- Closes the rear of a servo motor; carries its bearing and brake.
- Datum: joint face to the housing, on the axis; rearward is positive; angles from the right, seen from the rear.
- Housing: bore 172, 9 deep, then 168; O-ring 168 x 2; four M8 through screws at ±69, ±69; a 4 mm dowel projects 5 at 36 right, 87 up. Winding leads end at -100.
- Bearing 62 x 16 at -94 to -78, floating; a shim and wave spring behind it take 4.
- Brake: seat at -66; body 148 across at -41 to -5, to be centred within 0.03; three M6 screws on radius 66.5 at 30, 150 and 270°, a 6 mm dowel at 210°.
- Rear cover: face at 36, bore 176, 7.5 deep; O-ring 172 x 2; M5 screws at ±79, ±50.5.
- Terminal box: flat 92.5 above the axis; at 14, a lead opening 38 x 12 and M5 screws at ±28.
- Loads: 560 N on the bearing, 125 Nm from the brake, 17 kN from each M8 screw with the housing at 100 °C.
- IP65; 3,000 a year.

Bearing and brake both lie ahead of the joint face, inside the housing, so the shield becomes a cup that reaches forward through the 168 mm bore. Its outside tapers from 82.8 to 78.5 mm radius, which clears the bore and gives the mould its draft. A cup with a web and an outer ring suits gravity die casting in A356 at this volume.

The web between bearing and brake is 10 thick, 8 at the bearing's shoulder, and takes the M6 threads and the dowel right through. Its 50 mm hole lets the shaft pass and leaves a shoulder for the wave spring.

The brake's bore is turned to 148.03 as far as -28, so it guides the first 13 mm of the brake body. Behind that the cup opens out for leads. Its wall is about 5 at the web and 7 to 8 at the end of the bore.

Both spigots carry their O-ring grooves. The M8 heads sink into counterbores outside the cover's seal. Under each lies a washer 16 across on a 9 mm hole, so 17 kN presses with 124 N/mm²; A356 bears that in the T6 temper, which yields at about 185.

At the corners the joint face stands 6 proud of the housing, where a hand meets it and a sharp edge would cut. So the outer edges of both end faces and of the terminal box's flat are milled off by 0.4, and so is the lead opening's edge in that flat. The opening's inner edge, on the cast wall of the cup, is broken by hand to the same size, and is not drawn.

CAD program (CadQuery, mm):

```python
"""Rear shield. Its z = 0 is the joint face; the stations (..._AT and CUP_BORED_TO) count from the motor's front flange, 400 ahead of it."""

from math import cos, radians, sin, tan
import cadquery as cq

PITCH = {3: 0.5, 4: 0.7, 5: 0.8, 6: 1, 8: 1.25, 10: 1.5, 12: 1.75}
TAP_DRILL = {3: 2.5, 4: 3.3, 5: 4.2, 6: 5, 8: 6.8, 10: 8.5, 12: 10.2}
CLEARANCE = {3: 3.4, 4: 4.5, 5: 5.5, 6: 6.6, 8: 9}
DRILL_POINT, JIG_POINT = 140, 118
CAST_DRAFT, CAST_STOCK = 1.5, 2
SHIELD_STOCK = 1.5
EDGE_BREAK = 0.4  # on the cut edges that a hand meets, and on the lead opening
SPIGOT_PLAY = 0.07
PIN_GRIP = 0.03
O_GROOVE_W = 2.65
O_GROOVE_DEPTH = 1.6
HOUSING_AT, HOUSING_L = 60, 340
BODY_R = 93
STRIP_W = 78
TIE = 8
TIE_XY = 69
TIE_COUNTERBORE = (17, 10.5)  # in the rear shield, outside the cover's seal
SEAT_D = 172
SHIELD_SPIGOT_L = 8
LEAD_SLOT = (38, 12)
REAR_LEADS_AT = 414
BOX_SCREW, BOX_SCREW_X, BOX_SCREW_THREAD = 5, 28, 9
PAD_R = BODY_R - 0.5
DOWEL_XY = (36, 87)
DOWEL_ROOM = (4.1, 6.5)
SHIELD_AT = HOUSING_AT + HOUSING_L
SHIELD_L = 36
BLOCK_W, BLOCK_FROM, BLOCK_R = 174, 42, 8
REAR_BEARING, REAR_BEARING_AT = (30, 62, 16), 306  # 6206, the floating bearing
SHIM_T = 0.5
WAVE_H = 3.5
WEB_AT, BRAKE_AT, CUP_R, CUP_BORED_TO = 324, 334, (78.5, 82.8), 372  # the shield's cup, whose bore centres the brake and the resolver mounted on it
REAR_BOSS_R, REAR_BOSS_AT, WEB_HOLE = 38, 302, 50
COVER_SEAT_D = 176
COVER_PILOT_L = 7
COVER_SCREW = 5
COVER_THREAD_L = 12
COVER_SCREW_XY = (79, 50.5)
BRAKE_D = 148
BRAKE_SCREW = 6
BRAKE_SCREW_R = 66.5
BRAKE_SCREW_ANGLES = (30, 150, 270)
BRAKE_DOWEL, BRAKE_DOWEL_ANGLE = (6, 45), 210  # ISO 2338: the brake body goes back to the same angle, and the resolver (angle sensor) mounted on it keeps its zero
CUP_PLAY = 0.03
CORNERS = [(1, 1), (-1, 1), (-1, -1), (1, -1)]


def polar(r, angle):
    return r * cos(radians(angle)), r * sin(radians(angle))


def outline(points):
    """A closed outline; a third number rounds that corner."""
    sketch = cq.Sketch().polygon([p[:2] for p in [*points, points[0]]])
    for p in points:
        if len(p) > 2:
            corner = cq.selectors.NearestToPointSelector((p[0], p[1], 0))
            sketch = sketch.reset().vertices(corner).fillet(p[2])
    return sketch.reset()


def turned(points):
    """Half a section of (radius, z), revolved about Z."""
    return cq.Workplane("XZ").placeSketch(outline(points)).revolve(360, (0, 0, 0), (0, 1, 0))


def drill_depth(thread, depth):
    return depth + 3 * PITCH[thread]


def tapped_hole(thread, depth):
    """A blind thread down from z = 0, with its core hole and the drill's point."""
    core, deep = TAP_DRILL[thread] / 2, drill_depth(thread, depth)
    return turned([(0, 0), (thread / 2, 0), (thread / 2, -depth), (core, -depth), (core, -deep), (0, -deep - core / tan(radians(DRILL_POINT / 2)))])


def jig_hole(d, depth):
    """A blind hole up from z = 0, with the drill's point."""
    return turned([(0, 0), (d / 2, 0), (d / 2, depth), (0, depth + d / 2 / tan(radians(JIG_POINT / 2)))])


def rear_outline(inset=0.0):
    """Rear shield and cover: the round body between two square blocks."""
    return (
        cq.Sketch()
        .circle(BODY_R - 0.2 - inset)
        .push([(0, s * (BLOCK_W / 2 + BLOCK_FROM) / 2) for s in (1, -1)])
        .rect(BLOCK_W - 2 * inset, BLOCK_W / 2 - BLOCK_FROM - 2 * inset)
        .reset()
        .clean()
        .vertices()
        .filter(lambda v: min(abs(v.X), abs(v.Y)) > 70)
        .fillet(BLOCK_R - inset)
        .reset()
        .vertices()
        .filter(lambda v: abs(abs(v.Y) - BLOCK_FROM - inset) < 0.01)
        .fillet(1.6)
        .reset()
    )


def spigot_groove(d, z):
    return (
        cq.Workplane("XY", origin=(0, 0, z - O_GROOVE_W / 2))
        .circle(d / 2 + 1)
        .circle(d / 2 - O_GROOVE_DEPTH)
        .extrude(O_GROOVE_W)
    )


def strip_outline(inset, cut):
    """The strip under the terminal box; its long edges are broken where its top is milled."""
    foot, shoulder, top = STRIP_W / 2 + 3 - inset, PAD_R - EDGE_BREAK + cut, PAD_R + CAST_STOCK
    x = foot - (shoulder - 84) * 2 / 7
    side = [(foot, 84), (x, shoulder), (x - top + shoulder, top)]
    return outline([*side, *[(-a, b) for a, b in side[::-1]]])


SHIELD_SPIGOT_R = (SEAT_D - SPIGOT_PLAY) / 2
WEB_Z, BRAKE_Z, REAR_BOSS_Z = WEB_AT - SHIELD_AT, BRAKE_AT - SHIELD_AT, REAR_BOSS_AT - SHIELD_AT
REAR_LEADS_Z = REAR_LEADS_AT - SHIELD_AT
SPRING_SEAT_Z = REAR_BEARING_AT + REAR_BEARING[2] + SHIM_T + WAVE_H - SHIELD_AT
REAR_O_RING_Z, COVER_O_RING_Z = -3.5, SHIELD_L + 3.5
BRAKE_DOWEL_XY = polar(BRAKE_SCREW_R, BRAKE_DOWEL_ANGLE)
SHIELD_FRONT = [(CUP_R[1] + 0.7, -SHIELD_SPIGOT_L), (SHIELD_SPIGOT_R - 0.8, -SHIELD_SPIGOT_L), (SHIELD_SPIGOT_R, 1.5 - SHIELD_SPIGOT_L), (SHIELD_SPIGOT_R, 0), (124, 0)]
SHIELD_BORE = [(REAR_BEARING[1] / 2 + 1, REAR_BOSS_Z), (REAR_BEARING[1] / 2 + 0.01, REAR_BOSS_Z + 1), (REAR_BEARING[1] / 2 + 0.01, SPRING_SEAT_Z), (WEB_HOLE / 2, SPRING_SEAT_Z), (WEB_HOLE / 2, BRAKE_Z)]
PILOT_R, PILOT_END = COVER_SEAT_D / 2 - 0.05, SHIELD_L + COVER_PILOT_L
COVER_PILOT = [(PILOT_R - 0.6, PILOT_END), (PILOT_R, PILOT_END - 1), (PILOT_R, SHIELD_L), (124, SHIELD_L)]
CUP_BORE_R, CUP_MOUTH_Z = (BRAKE_D + CUP_PLAY) / 2, CUP_BORED_TO - SHIELD_AT
BRAKE_SEAT = [(CUP_BORE_R + 1.2, CUP_MOUTH_Z + 4), (CUP_BORE_R, CUP_MOUTH_Z), (CUP_BORE_R, BRAKE_Z), (WEB_HOLE / 2 - 1, BRAKE_Z)]
COVER_SCREW_PLACES = [(sx * COVER_SCREW_XY[0], sy * COVER_SCREW_XY[1]) for sx, sy in CORNERS]


def shield_casting():
    stock, past = SHIELD_STOCK, 0.05
    cut = EDGE_BREAK + past  # the outer edges' breaks are milled, but drawn here, and run a little past the faces into the stock
    levels = [(z, (z + stock) * tan(radians(CAST_DRAFT)) + c, c) for z, c in
              ((-stock, cut), (-past, cut), (EDGE_BREAK, 0), (SHIELD_L - EDGE_BREAK, 0), (SHIELD_L + past, cut), (SHIELD_L + stock, cut))]
    body = cq.Workplane("XY").placeSketch(*[rear_outline(inset).moved(cq.Location((0, 0, z))) for z, inset, _ in levels]).loft(ruled=True)
    strip = cq.Workplane("XY").placeSketch(*[strip_outline(inset, c).moved(cq.Location((0, 0, z))) for z, inset, c in levels]).loft(ruled=True)
    cup = turned([(0, REAR_BOSS_Z - stock), (REAR_BOSS_R, REAR_BOSS_Z - stock), (REAR_BOSS_R + 1, WEB_Z, 4), (CUP_R[0], WEB_Z, 4), (CUP_R[1], -SHIELD_SPIGOT_L - stock, 1.6),
                  (SEAT_D / 2 + 1.2, -SHIELD_SPIGOT_L - stock), (SEAT_D / 2 + 1.6, -stock, 2), (BODY_R - 2, -stock), (BODY_R - 2, 0), (0, 0)])
    pilot = turned([(0, SHIELD_L), (PILOT_R + 3.3, SHIELD_L), (PILOT_R + 3.3, SHIELD_L + stock), (PILOT_R + 1.4, SHIELD_L + stock, 1.6), (PILOT_R + 1.1, PILOT_END + stock), (0, PILOT_END + stock)])
    hollow = turned([(0, REAR_BOSS_Z - 3), (29.8, REAR_BOSS_Z - 3), (28.8, SPRING_SEAT_Z - stock, 2), (23, SPRING_SEAT_Z - stock), (23.5, BRAKE_Z + CAST_STOCK),
                     (CUP_BORE_R - 2, BRAKE_Z + CAST_STOCK, 2), (CUP_BORE_R - 1.3, CUP_MOUTH_Z - 1, 2), (CUP_BORE_R + 2.5, CUP_MOUTH_Z + 3, 2), (CUP_BORE_R + 4.8, REAR_LEADS_Z + 7, 8),
                     (PILOT_R - 4.5, SHIELD_L - 6, 8), (PILOT_R - 4, PILOT_END + 3), (0, PILOT_END + 3)])
    return body.union(strip).union(cup).union(pilot).cut(hollow)


shield = (
    shield_casting()
    .cut(turned([(SHIELD_FRONT[0][0], -12), *SHIELD_FRONT, (124, -12)]))
    .cut(spigot_groove(SEAT_D, REAR_O_RING_Z))
    .cut(turned([(0, REAR_BOSS_Z - 5), (REAR_BOSS_R + 2, REAR_BOSS_Z - 5), (REAR_BOSS_R + 2, REAR_BOSS_Z), *SHIELD_BORE, *BRAKE_SEAT[-2::-1],
                 (BRAKE_SEAT[0][0], PILOT_END), *COVER_PILOT, (124, PILOT_END + 3), (0, PILOT_END + 3)]))
    .cut(spigot_groove(COVER_SEAT_D, COVER_O_RING_Z))
)

# the terminal box's flat, with its two ends broken
flat = (
    cq.Workplane("YZ")
    .polyline([(PAD_R, EDGE_BREAK), (PAD_R, SHIELD_L - EDGE_BREAK), (PAD_R - EDGE_BREAK - 2, SHIELD_L + 2), (PAD_R + 10, SHIELD_L + 2),
               (PAD_R + 10, -2), (PAD_R - EDGE_BREAK - 2, -2)])
    .close()
    .extrude(STRIP_W / 2 + 5, both=True)
)
shield = shield.cut(flat)

shield = (
    shield.copyWorkplane(cq.Workplane("XY", origin=(0, 0, SHIELD_L)))
    .rarray(2 * TIE_XY, 2 * TIE_XY, 2, 2)
    .cboreHole(CLEARANCE[TIE], *TIE_COUNTERBORE)
)
cover_thread = tapped_hole(COVER_SCREW, COVER_THREAD_L)
for x, y in COVER_SCREW_PLACES:
    shield = shield.cut(cover_thread.translate((x, y, SHIELD_L)))
shield = shield.cut(jig_hole(*DOWEL_ROOM).translate((*DOWEL_XY, 0)))

web = cq.Workplane("XY", origin=(0, 0, WEB_Z - 2))
brake_screws = web.pushPoints([polar(BRAKE_SCREW_R, a) for a in BRAKE_SCREW_ANGLES]).circle(BRAKE_SCREW / 2).extrude(14)
shield = shield.cut(brake_screws)
brake_dowel = (
    cq.Workplane("XY", origin=(0, 0, WEB_Z - 2))
    .pushPoints([BRAKE_DOWEL_XY])
    .circle((BRAKE_DOWEL[0] - PIN_GRIP) / 2)
    .extrude(14)
)
shield = shield.cut(brake_dowel)

# a place on the top strip, with the normal pointing up
box_pad = cq.Plane(origin=(0, PAD_R, REAR_LEADS_Z), xDir=(1, 0, 0), normal=(0, 1, 0))
shield = shield.cut(cq.Workplane(box_pad).slot2D(*LEAD_SLOT).extrude(-20))
lead_slot_break = (
    cq.Workplane(box_pad)
    .workplane(offset=-EDGE_BREAK - 1)
    .slot2D(*[size + 2 * EDGE_BREAK + 2 for size in LEAD_SLOT])
    .extrude(4)
    .faces("<Y")
    .edges()
    .chamfer(EDGE_BREAK + 2)
)
shield = shield.cut(lead_slot_break)  # the inner edge is broken by hand
box_thread = tapped_hole(BOX_SCREW, BOX_SCREW_THREAD).rotate((0, 0, 0), (1, 0, 0), -90)
for s in (1, -1):
    shield = shield.cut(box_thread.translate((s * BOX_SCREW_X, PAD_R, REAR_LEADS_Z)))

result = shield
```
